- Small gear in the drive of two film-stretching rollers.
- It meshes with a wheel that must turn at exactly a third of its speed. The shafts are parallel, 90 mm apart; the wheel's teeth will be cut to suit.
- Its shaft is 16 mm across with a 5 x 5 x 20 mm parallel key. The seat reaches 24.5 mm beyond the face on which the gear rests, and a washer and end screw clamp the gear against that face.
- Torque: 6 Nm steady, 12 Nm at peak from the motor, and half as much again on the fast roller's gear, as the film's pull comes back through the slow roller; at up to 360 rpm, in both senses.
- Shut in under a cover, greased by hand, up to ten hours a day.
- 300 a year.

Ratio and shaft distance leave few choices. With module 2.5, 18 and 54 teeth give (18 + 54) x 2.5 / 2 = 90 mm. Module 3 would need 15 teeth, which a standard 20° cutter undercuts; 18 is just clear of that.

At the 22.5 mm pitch radius the highest peak torque, 18 Nm, makes 800 N on the teeth. Across a 25 mm face that bends them with under 45 MPa, so wear decides the material. I take C45, hardened after hobbing, with the bore ground afterwards to run true.

The 25 mm width stands 0.5 mm proud of the shaft's seat, so the end washer clamps the gear and not the shaft. The teeth are thinned by 0.1 mm, which with a wheel cut likewise gives 0.2 mm of backlash. Above the broached keyway 9 mm of steel remains to the tooth roots.

CAD program (build123d, mm):

```python
"""Pinion."""

import math
from build123d import *

SIDES = (-1, 1)  # a tooth's clockwise and anticlockwise flanks, seen from +z
MODULE = 2.5
PINION_TEETH = 18
GEAR_W = 25
GEAR_BORE = 16
BACKLASH = 0.2


def polar(r, angle, about=(0, 0)):
    return about[0] + r * math.cos(math.radians(angle)), about[1] + r * math.sin(math.radians(angle))


def holes(d, points):
    """Round holes in the open sketch."""
    with Locations(*points):
        Circle(d / 2, mode=Mode.SUBTRACT)


def span(x, y, r=0, mode=Mode.ADD):
    """A rectangle in the open sketch, between two x and two y."""
    with Locations((sum(x) / 2, sum(y) / 2)):
        if r:
            RectangleRounded(abs(x[1] - x[0]), abs(y[1] - y[0]), r, mode=mode)
        else:
            Rectangle(abs(x[1] - x[0]), abs(y[1] - y[0]), mode=mode)


def key_depth(key):
    return key[1] / 2 + 0.5


def key_reach(d, key):
    """From the axis to the floor of the hub's keyway."""
    return d / 2 + key[1] - key_depth(key) + 0.3


def involute(teeth):
    """The outline of a 20 degree spur gear with a tooth on +x."""
    pitch, pressure = MODULE * teeth / 2, math.radians(20)
    base, tip, root = pitch * math.cos(pressure), pitch + MODULE, pitch - 1.25 * MODULE
    roll = lambda a: math.tan(a) - a
    half = lambda r: math.degrees((math.pi * MODULE - BACKLASH) / 4 / pitch + roll(pressure) - roll(math.acos(min(base / r, 1))))
    foot, step = max(base, root), 360 / teeth
    radii = [foot + (tip - foot) * k for k in (0, 0.1, 0.3, 0.6, 1)]
    with BuildSketch() as outline:
        with BuildLine():
            for a in (k * step for k in range(teeth)):
                for s in SIDES:
                    Spline(*[polar(r, a + s * half(r)) for r in radii])
                    if foot > root:
                        Line(polar(root, a + s * half(foot)), polar(foot, a + s * half(foot)))
                ThreePointArc(polar(tip, a - half(tip)), polar(tip, a), polar(tip, a + half(tip)))
                ThreePointArc(polar(root, a + half(foot)), polar(root, a + step / 2), polar(root, a + step - half(foot)))
        make_face()
    return outline.sketch


GEAR_KEY = (5, 5, 20)
teeth = PINION_TEETH

outline = involute(teeth)
with BuildPart() as part:
    with BuildSketch():
        add(outline)
        holes(GEAR_BORE, [(0, 0)])
        span((0, key_reach(GEAR_BORE, GEAR_KEY)), (-GEAR_KEY[0] / 2, GEAR_KEY[0] / 2), mode=Mode.SUBTRACT)
    extrude(amount=GEAR_W)

result = part.part
```
